Design the piece that ties a moving plate carrier to its GT2 belt, which is 6 mm wide and 1.4 mm thick and pulls with up to 10 N. The belt's smooth back lies against a fixed jaw and its teeth face your part; measured from the jaw's face, an M3 clearance hole comes down through the carrier's bridge at 5.3 mm, and the belt's other run starts at 10.2 mm. The bridge's underside is 5 mm above the belt's middle, a fixed deck is 10 mm below that underside, your part passes over an M3 button screw's head that stands 1.65 mm above the deck, and at the ends of travel pulley flanges come within 4.5 mm of the hole's axis in either direction along the belt. We build 500 a year.

Friction on a belt this small is unreliable, so I lock onto its teeth. Four ribs at the 2 mm pitch lie between them, each 0.6 mm wide and 0.7 mm high. At 10 N each rib carries about 2.5 N.

Four ribs make the block 6.6 mm long, which leaves 1.2 mm to the pulley flanges. A fifth would make it 8.6 mm and leave 0.2 mm. The rib tips stand 0.8 mm from the jaw, so the belt's back is trapped there and cannot climb out.

The block is 8 mm high, from the bridge's underside to the belt's lower edge, and clears the deck by 2 mm and the screw head on it by 0.35 mm. It ends 1.4 mm short of the other run. One M3 thread goes right through it. I mill it from 6061, ribbed face up, so that ribs and outline come from one clamping.

The model, in FreeCAD:

```python
"""Belt clamp, placed as in the machine: the belt runs along y and z is up.

The jaw's face is at x = 25.8, the hole's axis at x = 20.5, y = 7,
the belt's middle at z = 120 and the bridge's underside at z = 125.
"""

import FreeCAD as App
import Part
from FreeCAD import Vector

PLATE_T = 6
SPINE_Z = 109
DECK_Z = SPINE_Z + PLATE_T
GUIDE_H = 10
BELT_W = 6
SMALL_R = 4.4
BELT_X = 20
BELT_Z = 120
BELT_PITCH = 2
CLAMP_Y = 7
CLAMP_L = 6.6
BRIDGE_Z = DECK_Z + GUIDE_H
BRIDGE_T = 6
DOWN = Vector(0, 0, -1)


def tap(shape, places, d, length, past=2):
    """Tapped holes that end past the screws' tips."""
    return shape.cut([Part.makeCylinder(d / 2, length + past, place, DOWN) for place in places])


x, zs = BELT_X + SMALL_R - 0.1, (BELT_Z - BELT_W / 2, BRIDGE_Z)
height = zs[1] - zs[0]
y = CLAMP_Y - CLAMP_L / 2
body = Part.makeBox(x - (BELT_X - 3), CLAMP_L, height, Vector(BELT_X - 3, y, zs[0]))
teeth = [Part.makeBox(0.7, CLAMP_L - 3 * BELT_PITCH, height, Vector(x, y + i * BELT_PITCH, zs[0]))
         for i in range(4)]
clamp = body.multiFuse(teeth).removeSplitter()

# Button screw M3x12
clamp = tap(clamp, [Vector(BELT_X + 0.5, CLAMP_Y, BRIDGE_Z + BRIDGE_T)], 3, 12)

result = clamp.removeSplitter()
Part.show(result)
```
